- Joins a two-blade helicopter rotor to its mast.
- Datum: the axis of the blade spindle, which crosses the mast's axis.
- Mast: 14.96 mm, its top 10 mm below the datum, with a 5.1 mm cross hole 26 mm below.
- Spindle: 10 mm, running through from blade to blade. It carries the blades' outward pull itself and must tilt 3° each way.
- Two rubber dampers, 18 mm outside and 12 long, centre it. A washer face 28 mm from the mast's axis presses on each.
- Two levers pivot on M3 screws, 41 mm below the datum, on faces 14 mm from the mast's axis.
- A hand-stop cap sits 17 mm above the datum, on two M3 screws 4.5 mm either side of centre.
- Load: 600 N of lift and 45 N m.
- 300 a year.

The spindle takes the blades' pull, so the hub only passes on lift and torque. A 28 mm square body gives the levers their faces and leaves 6.5 mm of wall round the mast.

The mast's bore is 40 mm deep and stops 3.5 mm short of the spindle's hole. That hole is 13 mm, so the spindle has 1.5 mm of room all round. A tilt of 3° uses about 0.9 mm of it.

Each end is a 27 mm round trunnion with a damper seat 18 mm across and 11 deep. The washer then squeezes the 12 mm damper by 0.5 mm. The wall round it is 4.5 mm.

One M5 bolt through the mast carries 45 N m / 15 mm = 3 kN in each plane, or 211 MPa where its thread is sheared. I choose 7075 for the bolt's bearing pressure at low weight. It is milled from block, each trunnion from its own end.

The part in FreeCAD (millimetres):

```python
"""Rotor hub. About the spindle, which lies along x."""

import FreeCAD as App
import Part
from FreeCAD import Vector

X, Y, Z = Vector(1, 0, 0), Vector(0, 1, 0), Vector(0, 0, 1)
SIDES = (1, -1)

CLOSE = {3: 3.1, 4: 4.1, 5: 5.1, 6: 6.1}  # for bolts in shear
LEAD_IN = 0.5
SNUG = 0.02
SLIP = 0.04
MAST_D = 15
MAST_Z = (356, 640)
HUB_Z = 650
HUB_W = 28
HUB_LOW = 600
HUB_TOP = 667
HUB_HALF = 27.5
HUB_BOLT_Z = 624
SPINDLE_D = 10
TEETER = 1.5
DAMPER_D = 18
DAMPER_SEAT = 11
BUTTON_SCREW_X = 4.5
FOLLOWER_Z = 609


def drilled(d, at, way, depth):
    return Part.makeCylinder(d / 2, depth, at, way)


def seat(d, at, way, depth, lead=LEAD_IN):
    """A bore with a lead-in."""
    return drilled(d, at, way, depth).fuse(Part.makeCone(d / 2 + lead, d / 2, lead, at, way))


def cross_hole(d, z, across, way=X):
    return drilled(d, Vector(0, 0, z) - way * (across / 2), way, across)


hub = Part.makeBox(HUB_W, HUB_W, HUB_TOP - HUB_LOW, Vector(-HUB_W / 2, -HUB_W / 2, HUB_LOW - HUB_Z))
top_edges = [
    e for e in hub.Edges
    if e.BoundBox.XLength > HUB_W / 2 and e.CenterOfMass.z > HUB_TOP - HUB_Z - 0.1
]
hub = hub.makeChamfer(5, top_edges)
hub = hub.fuse(Part.makeCylinder(HUB_W / 2 - 0.5, 2 * HUB_HALF, Vector(-HUB_HALF, 0, 0), X)).removeSplitter()

hub = hub.cut(drilled(SPINDLE_D + 2 * TEETER, Vector(-HUB_HALF, 0, 0), X, 2 * HUB_HALF))
for side in SIDES:
    hub = hub.cut(seat(DAMPER_D, Vector(side * HUB_HALF, 0, 0), X * -side, DAMPER_SEAT))
hub = hub.cut(seat(MAST_D - SLIP + SNUG, Vector(0, 0, HUB_LOW - HUB_Z), Z, MAST_Z[1] - HUB_LOW))
hub = hub.cut(cross_hole(CLOSE[5], HUB_BOLT_Z - HUB_Z, HUB_W))
hub = hub.cut(cross_hole(3, FOLLOWER_Z - HUB_Z, HUB_W, Y))
for side in SIDES:
    hub = hub.cut(drilled(3, Vector(side * BUTTON_SCREW_X, 0, 0), Z, HUB_TOP - HUB_Z))

result = hub.removeSplitter()
Part.show(result)
```
